Design the sliding bolt that holds the folded lever of a battery-powered cabinet lock. Datum: y up from the handle's lower end, z out from the case's back.

- Guide: trough 12.4 mm wide at its floor, z 3.8, closed by a plate at z 14 from y 43.4 upward.
- Lever catch: its face is at y 42.5. It has a pocket 7.2 mm wide, z 9.65 to 14.85, reaching to y 39.2. Its end tapers on this side, from y 42.5 at z 9.1 to y 40.9 at the tip, z 5.7. It comes in from the front and must push the bolt aside.
- Drive: a square nut, 9.2 mm wide and 3.5 mm long, y 54.5 to 58 when locked, on an M4 screw at z 8.9. It draws the bolt up 4 mm. A spring, 7.8 mm across and 9.3 mm long, sits between nut and bolt. The bolt is laid over both from the front.
- Magnet 3 x 2 mm for a sensor on a board at z 20.4; the plate has a 6.1 mm wide slot for it.
- Pull from the catch: 252 N outward.
- 12,000 a year.

The bolt is a frame with a nose. Zinc die casting gives that shape in one shot, and nickel plating suits a greased sliding surface.

The body is 12 x 16.4 mm and fills the trough with 0.15 mm above and below. Its window takes the nut and spring: the nut pulls on the upper end wall, while the spring pushes on the lower one. The lever can therefore drive the bolt back without moving the nut. The upper wall is slotted from behind, so the bolt drops over the lead screw.

The nose is 6 mm wide and 4 mm high and enters the catch by 2.9 mm. Under 252 N its root sees 252 x 2.35 / 16 = 37 MPa. Its front edge is a ramp, 1.6 mm along in 3.4 mm of depth, about 25°, so a light push moves it. The catch's taper adds another 1.6 mm, and the two together, 3.2 mm, cover the 2.9 mm that the bolt must give way. The loaded rear face stays flat.

A 5.5 mm post carries the magnet through the plate to 0.6 mm below the board.

CAD program (CadQuery, mm):

```python
"""Latch bolt."""

import math

import cadquery as cq

HOUSING_Z = 12
WALL = 2
DRAFT = 0.6
FLOOR_Z = HOUSING_Z + WALL
TAP_D = 4
TROUGH_Z = 3.8
AXIS_Z = (TROUGH_Z + FLOOR_Z) / 2
NOSE_Y = 39.6
NOSE_W = 6
NOSE_H = 4
RAMP_RUN, RAMP_RISE = 1.6, 3.4
BOLT_Y, BOLT_W, BOLT_END, WINDOW_W = (43.4, 59.8), 12, 1.8, 9.6
WINDOW_Y = BOLT_Y[0] + BOLT_END, BOLT_Y[1] - BOLT_END
SLIDE_GAP = 0.15
POST_D = 5.5
BOLT_TOP = FLOOR_Z - SLIDE_GAP
POST_Y = BOLT_Y[1] - POST_D / 2
SPRING_D = 7.8
MAGNET_D = 3
MAGNET_H = 2
BOARD_Z = 20.4


def block(width, ys, z0, z1, r=0):
    """A drafted pad or pocket between two heights y."""
    plan = cq.Sketch().rect(width, ys[1] - ys[0])
    if r:
        plan = plan.vertices().fillet(r)
    return (
        cq.Workplane("XY", origin=(0, sum(ys) / 2, z0))
        .placeSketch(plan)
        .extrude(z1 - z0, taper=DRAFT)
    )


bottom, nose_z = TROUGH_Z + SLIDE_GAP, BOLT_TOP - NOSE_H

# lead-in for the catch
ramp_y = NOSE_Y - RAMP_RUN + 2 * RAMP_RISE * math.tan(math.radians(DRAFT))
ramp = (
    cq.Workplane("YZ")
    .polyline([(NOSE_Y + RAMP_RUN, BOLT_TOP), (ramp_y, BOLT_TOP - 2 * RAMP_RISE), (ramp_y, BOLT_TOP)])
    .close()
    .extrude(NOSE_W, both=True)
)
nose = block(NOSE_W, (NOSE_Y, BOLT_Y[0] + 1), BOLT_TOP, nose_z).cut(ramp)

post = (
    cq.Workplane("XY", origin=(0, POST_Y, BOLT_TOP))
    .circle(POST_D / 2)
    .extrude(BOARD_Z - 0.6 - BOLT_TOP, taper=DRAFT)
)

bolt = (
    nose
    .union(block(BOLT_W, BOLT_Y, BOLT_TOP, bottom, 0.6))
    .union(post)
    .cut(block(WINDOW_W + 0.2, (WINDOW_Y[0] + 1.3, WINDOW_Y[1] + 0.05), bottom, BOLT_TOP + 0.4, 0.3))
    .cut(block(SPRING_D + 0.5, (WINDOW_Y[0] - 0.05, WINDOW_Y[0] + 3), bottom, BOLT_TOP))  # the spring's seat
    .cut(block(TAP_D + 1, (WINDOW_Y[1] - 1, BOLT_Y[1] + 1), bottom, AXIS_Z + TAP_D / 2 + 0.5))
    .faces(">Z")
    .workplane(origin=(0, POST_Y, BOARD_Z - 0.6))
    .hole(MAGNET_D + 0.1, MAGNET_H)
)

result = bolt
```
